- Holds a hanging motor on the end of a drone's arm and roofs its speed controller against rain.
- Datum: rotor axis x = y = 0, tube axis z = 0, x outward.
- The arm's tube, 24 mm across, ends at x = -1; a 4 mm cross hole lies at x = -17.
- An upper clamp half meets this part at z = 0, with 2.9 mm thread-forming screws at x = -25 and -9, y = ±17. Beyond x = 14 the joint drops to z = -24 at x = 22. A bead of sealant closes the joint against rain.
- Four cast motor posts at (±9, ±24.5): 7 mm across up to z = -31.4, then 4.6 mm up to z = -28.1, with M3 screws and 7 mm washers from above.
- Controller board: 63 mm across, z = -33 to -31.8. The bell, 67 mm across, turns below z = -35.2.
- Cooling air enters at the outer end, through a water-repellent mesh, 15 mm wide and 5 mm high, stuck on inside the opening.
- Thrust 45 N, torque 1.3 N m.
- 8,000 a year.

One moulding in glass-filled nylon does three jobs: clamp, roof and skirt. Its half-round bed takes the tube from below. The face stops 0.2 mm short of the joint, so the screws squeeze the tube before the halves can meet. A 3.9 mm peg enters the tube's cross hole and sets the rotor upright without relying on friction.

The roof is 1.6 mm thick with its top at z = -28. The posts therefore end 0.1 mm below it: the washers nip the nylon, then tighten on metal, and creep can't loosen the motor. The post holes are 5.1 mm for 4.6 mm spigots, which takes up the scatter between casting and moulding.

The skirt is 68 mm across and 1.8 mm thick. It reaches to z = -34, past the board and 1.2 mm short of the turning bell. A 13 mm wide inlet at the outer end lets the air in. Side slides in the mould form the trunk under the clamp.

The part in CadQuery (millimetres):

```python
"""Motor housing."""

import math
import cadquery as cq

DRAFT = 0.7  # degrees, on moulded and die-cast walls
SLOPE = math.tan(math.radians(DRAFT))
SHUT = math.tan(math.radians(3.2))  # the lean of an edge along which a mould's halves shut on each other
COVE = 1
PILOT = 2.3
UP = (0, 0, 1)
DOWN = (0, 0, -1)
ARM_D, TUBE_WALL = 24, 1
TUBE_PEG_D = 4
TUBE_PEG_X = -17
SKIRT_R, SKIRT_Z, PLATE_Z, PLATE_T = 34, -34, -28, 1.6
NECK = [(-3, -15.5, 5), (22, -15.5, 5), (31, -9, 3), (31, 9, 3), (22, 15.5, 5), (-3, 15.5, 5)]
NECK_LEAN = 0.03
TIP_WALL = 1.8
TRUNK_BACK, CLAMP_END, CLAMP_R, CLAMP_GAP, TUBE_END = -31, -38, 15, 0.4, -1
APRON_START, APRON_KNEE, APRON_Z = 14, 22, -24
CLAMP_SCREWS = [(x, y) for x in (-25, -9) for y in (-17, 17)]
CLAMP_BOSS_D = 8.4
CLAMP_BOSS_H = 12
LAMP_FACE = 31
TIP_INLET_W = 13
POST_D = 7
POST_TOP = -31.4
POST_HOLE = 5.1
MOTOR_SCREWS = [(x, y) for x in (-9, 9) for y in (-24.5, 24.5)]


def rect(a0, a1, b0, b1, radius=0):
    return [(a0, b0, radius), (a1, b0, radius), (a1, b1, radius), (a0, b1, radius)]


def centred(width, height, radius=0, at=(0, 0)):
    return rect(at[0] - width / 2, at[0] + width / 2, at[1] - height / 2, at[1] + height / 2, radius)


def outline(corners, level=0, inset=0, axis="z"):
    """A wire square to the axis: a polygon of corners (a, b, radius), drawn in by inset if counterclockwise."""
    flat = [cq.Vector(c[0], c[1], 0) for c in corners]

    def lay(p):
        return cq.Vector(p.x, p.y, level) if axis == "z" else cq.Vector(p.x, level, p.y)

    bends = []
    for k, corner in enumerate(corners):
        into = (flat[k] - flat[k - 1]).normalized()
        out = (flat[(k + 1) % len(flat)] - flat[k]).normalized()
        point = flat[k] + cq.Vector(-into.y - out.y, into.x + out.x, 0) * (inset / (1 + into.dot(out)))
        if len(corner) < 3 or not corner[2]:
            bends.append([lay(point)])
            continue
        turn = abs(math.atan2(into.cross(out).z, into.dot(out)))
        radius = max(corner[2] - inset, 0.4)
        leg, bulge = radius * math.tan(turn / 2), radius / math.cos(turn / 2) - radius
        bends.append([lay(point - into * leg), lay(point + (out - into).normalized() * bulge), lay(point + out * leg)])
    edges = []
    for before, bend in zip(bends[-1:] + bends, bends):
        edges.append(cq.Edge.makeLine(before[-1], bend[0]))
        if len(bend) > 1:
            edges.append(cq.Edge.makeThreePointArc(*bend))
    return cq.Wire.assembleEdges(edges)


def prism(corners, levels, axis="z"):
    """A solid through one outline at several (level, inset)."""
    return cq.Solid.makeLoft([outline(corners, level, inset, axis) for level, inset in levels], True)


def turned(profile):
    """Corners (r, z, radius) revolved about z."""
    return cq.Solid.revolve(outline(profile, axis="y"), [], 360, cq.Vector(0, 0, 0), cq.Vector(0, 0, 1))


def turned_along(profile):
    """Corners (x, r, radius) revolved about x."""
    return cq.Solid.revolve(outline(profile), [], 360, cq.Vector(0, 0, 0), cq.Vector(1, 0, 0))


def cones(d0, d1, length, places, way=UP):
    return cq.Workplane("XY").newObject(
        [cq.Solid.makeCone(d0 / 2, d1 / 2, length, cq.Vector(*at), cq.Vector(*way)) for at in places]
    )


def pegs(d, length, places, way=UP):
    """Drafted round pegs, d across at their tips."""
    return cones(d + 2 * length * SLOPE, d, length, places, way)


def at_z(points, z):
    return [(x, y, z) for x, y in points]


def tube_peg(side):
    """The peg that enters the tube from above (1) or below (-1)"""
    return pegs(TUBE_PEG_D - 0.08, TUBE_WALL + 0.8, [(TUBE_PEG_X, 0, side * (ARM_D / 2 + 0.2))], (0, 0, -side))


TRUNK = [(TRUNK_BACK, -15.5, 15), *NECK[1:5], (TRUNK_BACK, 15.5, 15)]
TIP_SEAM = [(-60, 0), (APRON_START, 0), (APRON_KNEE, APRON_Z), (60, APRON_Z)]


def neck_levels(start, end, inset=0):
    return [(z, inset + (z - PLATE_Z) * NECK_LEAN) for z in (start, end)]


def clamp_pockets():
    """They core the clamp's webs from the tube's bed"""
    return [prism(centred(3.4, 28, 1, (x, 0)), [(0, 0), (0.6 - CLAMP_BOSS_H, CLAMP_BOSS_H * SHUT)]) for x, _ in CLAMP_SCREWS[::2]]


def tip_inlet():
    """The air inlet at the trunk's outer end, just above the roof."""
    return prism(centred(6, TIP_INLET_W, at=(LAMP_FACE, 0)), [(PLATE_Z + 0.3, 0), (APRON_Z, -0.2)])


def make_motor_housing():
    """The motor's roof and the lower half of the tube clamp. The speed controller lies under the roof."""
    ceiling = PLATE_Z - PLATE_T
    trunk_bounds = (
        cq.Workplane("XZ")
        .polyline([(0, ceiling), (SKIRT_R - 1, ceiling), (SKIRT_R - 1, PLATE_Z - 0.6), (SKIRT_R - 2, PLATE_Z + 0.4), (SKIRT_R - 2, 0), (0, 0)])
        .close()
        .revolve(360, (0, 0), (0, 1))
    )
    trunk = (
        cq.Workplane("XY", origin=(0, 0, ceiling))
        .circle(SKIRT_R + 1)
        .extrude(PLATE_T)
        .union(prism(TRUNK, neck_levels(PLATE_Z, 0)))
        .edges(cq.selectors.BoxSelector((-32, -17, PLATE_Z - 0.1), (32, 17, PLATE_Z + 0.1), boundingbox=True))
        .fillet(TIP_WALL / 2)
        .intersect(trunk_bounds)
        .intersect(prism(TRUNK, [(ceiling, -COVE), (0, -COVE)]))
    )

    roof = turned([(0, PLATE_Z), (SKIRT_R - 0.1, PLATE_Z, 2.4), (SKIRT_R, SKIRT_Z), (SKIRT_R - TIP_WALL, SKIRT_Z), (SKIRT_R - TIP_WALL - 0.1, ceiling, 0.8), (0, ceiling)])
    housing = cq.Workplane(obj=roof).union(trunk)
    for x, y in CLAMP_SCREWS[::2]:  # webs to the screws' bosses
        housing = housing.union(prism(rect(x - 3.65, x + 3.65, -CLAMP_BOSS_H - 1.3, 5, 3.4), [(y, 0), (0, -0.2), (-y, 0)], "y"))
    housing = (
        housing.cut(prism(TRUNK, neck_levels(ceiling, 6, TIP_WALL)))
        .union(turned_along([(CLAMP_END, 0), (CLAMP_END + 0.3, CLAMP_R, 1), (-4, CLAMP_R), (-3.7, 0)]))
        .union(pegs(CLAMP_BOSS_D - 1.4, CLAMP_BOSS_H - 2, at_z(CLAMP_SCREWS, 0), DOWN))
        .union(
            cq.Workplane("XY", origin=(0, 0, 2.2 - CLAMP_BOSS_H))
            .pushPoints(CLAMP_SCREWS)
            .sphere(CLAMP_BOSS_D / 2 - 0.8)
        )
    )

    above_seam = (
        cq.Workplane("XZ")
        .polyline([(x, z - CLAMP_GAP / 2) for x, z in TIP_SEAM] + [(60, 30), (-60, 30)])
        .close()
        .extrude(30, both=True)
    )
    tube = cq.Workplane("YZ", origin=(TUBE_END + 1, 0, 0)).circle(ARM_D / 2).extrude(-50)
    pilots = cq.Workplane("XY").pushPoints(CLAMP_SCREWS).circle(PILOT / 2).extrude(2 - CLAMP_BOSS_H)
    housing = (
        housing.cut(above_seam)
        .cut(tube)
        .cut(pilots)
        .cut(cones(3.1, 3, 1.6, at_z(CLAMP_SCREWS, 0), DOWN))
    )
    for pocket in [*clamp_pockets(), tip_inlet()]:
        housing = housing.cut(pocket)

    post_holes = cq.Workplane("XY", origin=(0, 0, PLATE_Z)).pushPoints(MOTOR_SCREWS).circle(POST_HOLE / 2).extrude(-5)
    return (
        housing.union(tube_peg(-1))
        .union(pegs(POST_D + 0.6, ceiling - POST_TOP, at_z(MOTOR_SCREWS, ceiling), DOWN))
        .cut(post_holes)
    )


result = make_motor_housing()
```
